- Ornamental ridge along the top of a toy robot's head, from forehead to back. It is the robot's highest point.
- Datum: the crown of the head, on the neck axis.
- Head: a dome 46 wide and 49 long that reaches full size 23.5 below the crown. Its wall is 1.6. A 3.7 mm hole goes down through the crown; the head's seam runs across it from side to side.
- Eye opening: its upper edge lies 12.5 below the crown at the front. Stay above 11.5 below.
- Height: 10 above the crown at most.
- Load: a child lifts the whole robot by it, 6 N, and drops it.
- Indoor use; 100,000 a year.

Nothing mates with the crest but the dome, so its underside is the dome's own shape with 0.08 left for the bond. Only the front wall ends level, 10 below the crown; it stands off the dome by 0.2 in the middle and by more toward its corners, and is not counted in the bond. It is moulded in ABS, hollow with 1.4 walls, and the mould opens along the height.

It runs from 22 ahead of the neck axis to 17 behind, is about 16.2 wide at most, and rises 6.4 above the crown. Its rim gives roughly 150 mm² of bond, so lifting the robot by it stresses the bond by about 6/150 = 0.04 MPa.

A peg, 3.6 at its root, hangs from the roof and enters the crown's hole by 1.9. It centres the crest while the bond sets, but lets it turn, so the gluing jig must keep it in line with the face. The crest hides the hole and the seam at the crown. The front leans back 0.73 for each millimetre of height. Four short ribs step up that slope; since each stands further back than the one below, they release upward too.

CAD program (CadQuery, mm):

```python
"""Crest. z is the height above the robot's floor, with the crown at z = 243.5 on the neck axis, x = y = 0; y runs to the back."""

import math
import cadquery as cq

DRAFT = 1
GLUE = 0.08  # the bond line under the crest
HEAD = [(191, -23, 23, -24.5, 24.5, 2.4), (218.5, -23, 23, -24.5, 24.5, 2.5), (243.5, -23, 23, -24.5, 24.5, 2.4)]
HEAD_DOMES = (26, 23.5)
CREST_FOOT, CREST_SLOPE = -22, 0.73  # where its forehead begins, and how far that leans back for each mm
CREST_Z, CREST = 233.5, [(-23, -7.6, 7.6, -1, 13.5, 1.6), (-12, -8.8, 8.8, -1, 15.6, 1.6), (-4, -9.4, 9.4, -1, 16.4, 1.7), (6, -8.2, 8.2, -1, 14.8, 2), (13, -7, 7, -1, 11.6, 2.2), (19, -6, 6, -1, 7.6, 2.3)]
PEG_D = 3.6  # the peg that centres the crest
UPRIGHT = cq.Plane((0, 0, 0), xDir=(0, 0, 1), normal=(0, -1, 0))  # for rows up z, parted front from back
OVERRUN = 0.3


def tan(degrees):
    return math.tan(math.radians(degrees))


def section(x, y0, y1, z0, z1, n, mid, slope, upper):
    """The outline across X at x: y0 to y1 wide at height mid, z0 to z1 high. n: 2 an ellipse, 3 full, 6 nearly square.
    Both halves lean in from mid by slope, the draft; upper gives the upper half alone."""
    y, half, edges = (y0 + y1) / 2, (y1 - y0) / 2, []
    for high in (z1 - mid,) if upper else (z1 - mid, z0 - mid):
        lean = min(slope * abs(high), 0.6 * half)
        turns = [k * math.pi / 200 for k in range(201)]
        rise = [abs(math.sin(t)) ** (2 / n) if 0 < k < 200 else 0 for k, t in enumerate(turns)]
        fine = [cq.Vector(x, y + (half - lean * r) * math.copysign(abs(math.cos(t)) ** (2 / n), math.cos(t)), mid + high * r) for t, r in zip(turns, rise)]
        run = [0]
        for a, b in zip(fine, fine[1:]):
            run.append(run[-1] + (b - a).Length)
        points, i = [fine[0]], 0
        for k in range(1, 12):
            s = run[-1] * k / 12
            while run[i + 1] <= s:
                i += 1
            points.append(fine[i] + (fine[i + 1] - fine[i]) * ((s - run[i]) / (run[i + 1] - run[i])))
        points.append(fine[-1])
        ways = [cq.Vector(0, -lean, way * high).normalized() * (run[-1] / 12) for way in (1, -1)]
        edges.append(cq.Edge.makeSpline(points, tangents=ways, parameters=[float(k) for k in range(13)], scale=False))
    if upper:
        edges.append(cq.Edge.makeLine(cq.Vector(x, y0, mid), cq.Vector(x, y1, mid)))
    return cq.Wire.assembleEdges(edges)


def rounded(s, depth):
    """Rows that close the end s with a dome over depth."""
    x, y0, y1, z0, z1, n = s
    y = (y0 + y1) / 2
    return [
        (x + depth * (1 - math.sqrt(1 - f * f)), y + (y0 - y) * f, y + (y1 - y) * f, z0 * f, z1 * f, n)
        for f in (0.12, 0.2, 0.3, 0.4, 0.5, 0.6, 0.7, 0.8, 0.87, 0.93, 0.97, 0.99, 1)
    ]


def even(rows, count):
    """Rows at even steps, on curves that pass through the given ones and never overshoot them."""
    steps = [math.hypot(b[0] - a[0], max(abs(v - u) for u, v in zip(a[1:5], b[1:5]))) for a, b in zip(rows, rows[1:])]
    rates = [[(v - u) / h for u, v in zip(a, b)] for a, b, h in zip(rows, rows[1:], steps)]
    slopes = [rates[0], *([2 * p * q / (p + q) if p * q > 0 else 0 for p, q in zip(a, b)] for a, b in zip(rates, rates[1:])), rates[-1]]
    out = []
    for i in range(count):
        s, k = i * sum(steps) / (count - 1), 0
        while k < len(steps) - 1 and s > steps[k]:
            s, k = s - steps[k], k + 1
        t, h = s / steps[k], steps[k]
        out.append([(1 + 2 * t) * (1 - t) ** 2 * a + t * (1 - t) ** 2 * h * p + t * t * (3 - 2 * t) * b + t * t * (t - 1) * h * q for a, b, p, q in zip(rows[k], rows[k + 1], slopes[k], slopes[k + 1])])
    return out


def body(rows, at, upper=False, wall=0.0, start=None, end=None, count=20):
    """A smooth solid along X through rows (x, y0, y1, z0, z1, n), parted at z = 0; upper gives the upper half alone.
    start, end: the depth of the dome that closes that end; None cuts it square, to be trimmed.
    With wall: the room inside, which runs past the parting. A negative wall gives a skin that much further out."""
    if wall:
        near = lambda k: (rows[max(k - 1, 0)], rows[min(k + 1, len(rows) - 1)])
        level = lambda k: (k == 0 and start or k == len(rows) - 1 and end)
        slope = lambda k, i: 0 if level(k) else (near(k)[1][i] - near(k)[0][i]) / (near(k)[1][0] - near(k)[0][0])
        rows = [(r[0], *(r[i] + wall * math.hypot(1, slope(k, i)) * (1 if i % 2 else -1) for i in range(1, 5)), r[5]) for k, r in enumerate(rows)]
    if start:
        first = (rows[0][0] + wall, *rows[0][1:])
        rows = [*rounded(first, max(start - wall, 1)), *rows[1:]]
    if end:
        last = (rows[-1][0] - wall, *rows[-1][1:])
        rows = [*rows[:-1], *reversed(rounded(last, -max(end - wall, 1)))]
    rows, wires = even(rows, count), []
    mid = -OVERRUN if upper and wall else 0
    for k, r in enumerate(rows):
        a, b = rows[max(k - 1, 0)], rows[min(k + 1, count - 1)]
        steep = min(math.hypot(1, max(abs(b[1] - a[1]), abs(b[2] - a[2])) / (b[0] - a[0])), 4)
        wires.append(section(*r, mid, tan(1.5) * steep, upper).moved(at.location))
    return cq.Solid.makeLoft(wires)


def forehead(z):
    return CREST_FOOT + (z - CREST_Z) * CREST_SLOPE


def crest_body(wall=0.0):
    ridge = body(CREST, cq.Plane((0, 0, CREST_Z), xDir=(0, 1, 0), normal=(0, 0, 1)), True, wall, count=10)
    front = (
        cq.Workplane("YZ")
        .polyline([(-30, 230), (forehead(230), 230), (forehead(251), 251), (-30, 251)])
        .close()
        .extrude(20, both=True)
        .translate((0, wall * math.hypot(1, CREST_SLOPE), 0))
    )
    back = (
        cq.Workplane("YZ")
        .polyline([(17, 230), (30, 230), (30, 251), (16.4, 251)])
        .close()
        .extrude(20, both=True)
        .translate((0, -wall * math.hypot(1, 0.6 / 21), 0))
    )
    return cq.Workplane(obj=ridge).cut(front).cut(back)


crest = crest_body()

# ribs on the forehead
for w, z in ((5.2, 236.4), (4.4, 238.5), (3.5, 240.6), (2.5, 242.7)):
    y0, y1 = forehead(z - 1.3), forehead(z) + 0.6
    crest = crest.union(
        cq.Workplane("XY", origin=(0, (y0 + y1) / 2, z - 1.6)).rect(2 * w, y1 - y0).extrude(1.6, taper=DRAFT)
    )

crest = crest.cut(crest_body(1.4))
crest = crest.cut(cq.Workplane(obj=body(HEAD, UPRIGHT, wall=-GLUE, start=HEAD_DOMES[0], end=HEAD_DOMES[1])))

peg_height = 248.8 - 241.6
peg = cq.Solid.makeCone(PEG_D / 2, PEG_D / 2 - peg_height * tan(0.6), peg_height, cq.Vector(0, 0, 248.8), cq.Vector(0, 0, -1))
crest = crest.union(cq.Workplane(obj=peg))

result = crest
```
